- Carries a propeller and the rotor of a small electric motor, at up to 8,000 rpm.
- z = 0 is the lower face of the lower bearing.
- Two bearings of 3 mm bore, at z = 0 to 3 and 10 to 13. The shaft must slide through them by hand.
- Rotor cover: 3.00 bore from z = 13.5 to 18, with an M2 grub screw at z = 16 that passes on the torque.
- A clamping collet of 3 mm bore grips from z = 21 upward. Its bore ends at z = 28.8.
- Below the lower bearing come a 0.5 washer and a DIN 6799 clip, size 2.3, with 0.1 of end play.
- A recess gives 3.5 of room below z = 0.
- 0.11 N m and 6.5 N of upward pull. 12,000 a year, used outdoors.

One nominal diameter has to slide in two bearings and press in a hub, so I grind three sizes along it. It is 2.99 up to z = 13.5, which slides through the bearings; 3.01 in the rotor cover, a press of 0.01; and 3.00 above, for the collet. Hardened 420 stainless takes the grinding and resists rust.

Torque is mild: 16 x 110 / (π x 27) = 21 MPa. The light press only centres the cover. A flat 0.2 deep and 2.4 long faces the grub screw and carries the torque.

The shaft runs from z = -2 to 28. That gives the collet over 6 mm to grip, and 0.8 mm remains to the end of its bore. The clip's groove is 2.3 in diameter and 0.65 wide, with its lower wall at z = -1.2: washer, clip and play added up. Groove and ends are cut soft, before hardening.

CAD program (FreeCAD, mm):

```python
"""Shaft."""

import FreeCAD as App
import Part
from FreeCAD import Vector

CEILING_Z = 13.5
COVER_HUB_Z = 18
GRUB_Z = 16
PRESS = 0.01  # the shaft in the cover: all that the hub bears; the grub screw carries the torque
JOURNAL_PLAY = 0.01  # off the shaft, so that it slides through the bearings and leaves them their clearance
SHAFT_D, SHAFT_Z = 3, (-2, 28)
FLAT_DEPTH, FLAT_L = 0.2, 2.4  # under the grub screw
WASHER_T = 0.5
CLIP_T = 0.6
GROOVE_D = 2.3
GROOVE_W = 0.65
END_PLAY = 0.1  # of the rotor: the lower washer is chosen for it, from 0.3 to 0.7 in steps of 0.1
GROOVE_Z = -WASHER_T - CLIP_T - END_PLAY  # the wall that carries the thrust
LEAD_IN = 0.3


def half_section(*corners):
    """The (radius, z) outline of a round piece, ready to revolve."""
    points = [Vector(x, 0, z) for x, z in corners]
    return Part.Face(Part.makePolygon(points + points[:1]))


(low, high), r, journal, land = SHAFT_Z, SHAFT_D / 2, (SHAFT_D - JOURNAL_PLAY) / 2, (SHAFT_D + PRESS) / 2
shaft = half_section(
    (0, low), (r - LEAD_IN, low), (journal, low + LEAD_IN), (journal, GROOVE_Z), (GROOVE_D / 2, GROOVE_Z), (GROOVE_D / 2, GROOVE_Z + GROOVE_W),
    (journal, GROOVE_Z + GROOVE_W), (journal, CEILING_Z), (land, CEILING_Z), (land, COVER_HUB_Z), (r, COVER_HUB_Z),
    (r, high - LEAD_IN), (r - LEAD_IN, high), (0, high)).revolve(Vector(0, 0, 0), Vector(0, 0, 1), 360)
flat = Part.makeBox(1, SHAFT_D, FLAT_L, Vector(r - FLAT_DEPTH, -SHAFT_D / 2, GRUB_Z - FLAT_L / 2))

result = shaft.cut(flat)
Part.show(result)
```
